A welding transformer has two secondary turns, one each side of a centre tap, and they should be the same part, with the second turned over. From the core's centre, the insulated limb measures 64.4 mm along x and 44.4 mm along y, and the core's outer legs begin at y = ±52. Four upright steel tie spacers, 12 mm in diameter, stand at x = ±38, y = ±57. Beyond the core there is room to x = 65. The turn starts at two M6 bolts of the centre tap, at x = -88 and -70 on the middle line, and ends on a diode's two M6 terminals at x = -146 and -106, y = 40. A snubber wire needs an M3 thread between those. The current is 5,000 A for 5 ms every 1.5 s at 1.2 kHz, and the turns share it by half-waves. Height is limited to 5 mm. With two in each machine, 600 are needed a year.

A flat turn cut from copper plate has no joints between tap and diode, so it has the least resistance. It is laser-cut in one piece; only the M3 thread is made afterwards.

At 1.2 kHz the current stays within about 1.9 mm of the surface. A 4 mm plate is therefore used from both faces, and a thicker one would gain little.

The conductor is 26.5 mm wide round a 65 x 45 mm window, which slips over the limb, and it keeps 3 mm from the outer legs and 2 mm from the tie spacers. Over time the welds average 289 A rms, or 204 A in each turn. In 26.5 x 4 = 106 mm2 that is 1.9 A/mm2.

The tap's tail is 24 mm wide and centred on the middle line. When the part is turned over, the two tails still lie above each other, while the diode arms fall on opposite sides. The tail and its own diode arm are 10.5 mm apart.

CAD program (CadQuery, mm):

```python
"""Secondary turn. One turn round the limb, from the centre tap's tail to the diode's. The second lies upside down."""

from math import dist
import cadquery as cq

CLEAR = {3: 3.4, 4: 4.5, 5: 5.5, 6: 6.6, 8: 9}  # ISO 273, medium


def pair(half, middle=0):
    return (middle - half, middle + half)


CORE_X = 56
CORE_T = 60
LIMB = 40
COPPER, BAR_W, TURN_W, TURN_GAP, TURN_R = 4, 24, 26.5, 2.5, 20
TURN_L, TURN_B = CORE_T + 2 * (TURN_GAP + TURN_W), LIMB + 2 * (TURN_GAP + TURN_W)
RECTIFIER_X = -70
DIODE_Y = 40
DIODE_STUDS = 40
TAP_XS = (-32, -14)
BOLT_EDGE = 10
DIODE_XS = pair(DIODE_STUDS / 2, RECTIFIER_X)
TURN_HOLES = [(RECTIFIER_X - CORE_X, DIODE_Y)]


def plate(corners, thickness):
    """A plate through corners (x, y, radius)."""
    body = cq.Workplane("XY").polyline([corner[:2] for corner in corners]).close().extrude(thickness)
    for radius in sorted({corner[2] for corner in corners}):
        spots = [corner[:2] for corner in corners if corner[2] == radius]
        body = (
            body.edges("|Z")
            .filter(lambda e: any(dist((e.Center().x, e.Center().y), spot) < 0.001 for spot in spots))
            .fillet(radius)
        )
    return body


inner, outer, tap, diode = LIMB / 2 + TURN_GAP, TURN_B / 2, TAP_XS[0] - BOLT_EDGE - CORE_X, DIODE_XS[0] - BOLT_EDGE - CORE_X
window, end, bar = CORE_T / 2 + TURN_GAP, TURN_L / 2, BAR_W / 2
turn = plate([(tap, bar, 2), (tap, -bar, 2), (-end, -bar, 2), (-end, -outer, TURN_R), (end, -outer, TURN_R), (end, outer, TURN_R), (diode, outer, 2),
              (diode, inner, 2), (window, inner, 1), (window, -inner, 1), (-window, -inner, 1), (-window, bar, 2)], COPPER)
turn = (
    turn.faces(">Z").workplane(origin=(0, 0, 0))
    .pushPoints([(x - CORE_X, 0) for x in TAP_XS] + [(x - CORE_X, DIODE_Y) for x in DIODE_XS])
    .hole(CLEAR[6])
    .faces(">Z").workplane(origin=(0, 0, 0))
    .pushPoints(TURN_HOLES)
    .hole(3)  # tapped
)

result = turn
```
